When the user pushes the dust drawer home, its inlet must seal against the robot's suction opening. Please design that seal. All sizes are from the opening's centre.

On the robot's side a rubber throat ends flush in a flat wall. Its opening is 70.7 x 26.7 mm, and its flange sits in a recess of 76.6 x 32.6 mm, so the joint round the flange has to be covered as well. On the drawer's side is a flat-bottomed recess of 82.4 x 38.4 mm with corners of 11 mm radius; the drawer's inlet within it is 58 x 15 mm. With the drawer latched, 2.7 mm remains between the two faces. It goes 0.5 mm further in before it latches.

Suction is 3,000 Pa, and dusty air passes through. The user pushes by hand, so keep the force low. One per robot, 50,000 a year.

Two leaks need closing here, drawer to wall and flange to wall, and one flat frame can cover both. I cut it from 4 mm foam on a steel-rule die. Its back is self-adhesive and sticks to the robot's wall round the flange, so that it stays there when the drawer is pulled out. A moulded rubber lip would need its own tool and a closer fit.

The hole is 71 x 27 mm, just outside the throat's opening. That is only 0.15 mm a side, less than die-cut foam placed by hand can hold, so a sliver may hang over the opening. It matters little, as the edge of the drawer's inlet stands about 6 mm further in. The outside is 81 x 37 mm. That reaches 2.2 mm past the flange's recess on every side, onto solid wall, and still drops into the drawer's recess with 0.7 mm to spare. The band is 5 mm wide all round, with rounded corners.

Latched, the foam is squeezed from 4 to 2.7 mm, a third of its height, which leaves something in hand for warped faces. At the end of the push it is down to 2.2 mm. Soft foam takes that without a hard shove.

CAD program (OpenSCAD, mm):

```openscad
// Throat gasket. A foam frame over the joint of throat and bay wall, which the bin presses on.
//
// The opening's centre is at x = -6, y = 32; z = 0 lies on the robot's wall, and z points to the drawer.

$fn = 96;

WALL = 2;
MOUTH_X = [-38, 26];
MOUTH_Z = [22, 42];
THROAT_NECK = 4.2;
THROAT_RIM = 6.2;
BIN_GASKET_T = 4;

eps = 0.01;

module mouth_outline(grow) {
    r = WALL + grow;
    translate([MOUTH_X[0] - grow, MOUTH_Z[0] - grow])
        offset(r = r)
            translate([r, r])
                square([MOUTH_X[1] - MOUTH_X[0] + 2 * (grow - r),
                        MOUTH_Z[1] - MOUTH_Z[0] + 2 * (grow - r)]);
}

difference() {
    linear_extrude(BIN_GASKET_T)
        mouth_outline(THROAT_RIM + 2.3);
    translate([0, 0, -eps])
        linear_extrude(BIN_GASKET_T + 2 * eps)
            mouth_outline(THROAT_NECK - 0.7);
}
```
